The suction hose of a picking robot is pushed onto a stub on the forearm's vacuum manifold. Design that stub. Distances are ahead of the manifold's front face, along the stub's axis.
- It is bonded into a round socket, 38.1 mm bore, from 4 mm (the socket's floor) to 24 mm.
- A soft hose cuff with a 37.6 mm bore slides 30 mm over the free end and is held by two worm-drive clamps.
- The hose should begin between 100 and 115 mm, so that it can run down in front of the wrist.
- An 8 mm suction line crosses below it at 78 mm, with its middle 34 mm under the axis.
- Inside: up to 0.6 bar of vacuum; the passage through the socket's floor is 30 mm across, and the stub should not be narrower.
- Load: the pull of a light hose that swings with the arm.
- 200 a year.

Socket and cuff both want a plain round outside near 38 mm, so drawn 6061 tube of 38 x 2 needs little more than sawing to length and deburring, so that its edge does not score the cuff. At its nominal size it has 0.05 mm all round in the socket for the adhesive, and stretches the cuff by 0.4 mm so that it seals before the clamps are tight. Drawn tube may be 0.1 mm over size, and more where it is out of round, which uses up the gap in the socket: a tube that does not slide in has its bonded 20 mm turned to 38.0 mm.

The length is 104 mm. From the socket's floor at 4 mm the tip comes to 108 mm, inside the range for the hose. Of that, 20 mm is bonded and 30 mm is under the cuff. The 54 mm between stays bare, and the suction line crosses at the end of it, 11 mm under the tube.

A 2 mm wall leaves a 34 mm bore, wider than the 30 mm passage behind it. Vacuum hardly loads it: 0.06 MPa x 19/2 is 0.6 MPa round the wall. The wall is there for the clamps and for knocks. A bead at the tip would hold the hose better, but the two clamps make it unnecessary.

The model, in FreeCAD:

```python
"""Outlet tube; Z = 0 at its bonded end, on the socket's floor 4 mm ahead of the manifold's front face, and Z toward the hose."""

import FreeCAD as App
import Part
from FreeCAD import Vector

TUBE = (38, 2, 104)


def make_outlet_tube():
    tube = Part.makeCylinder(TUBE[0] / 2, TUBE[2])
    bore = Part.makeCylinder(TUBE[0] / 2 - TUBE[1], TUBE[2] + 2, Vector(0, 0, -1))
    return tube.cut(bore)


result = make_outlet_tube()
Part.show(result)
```
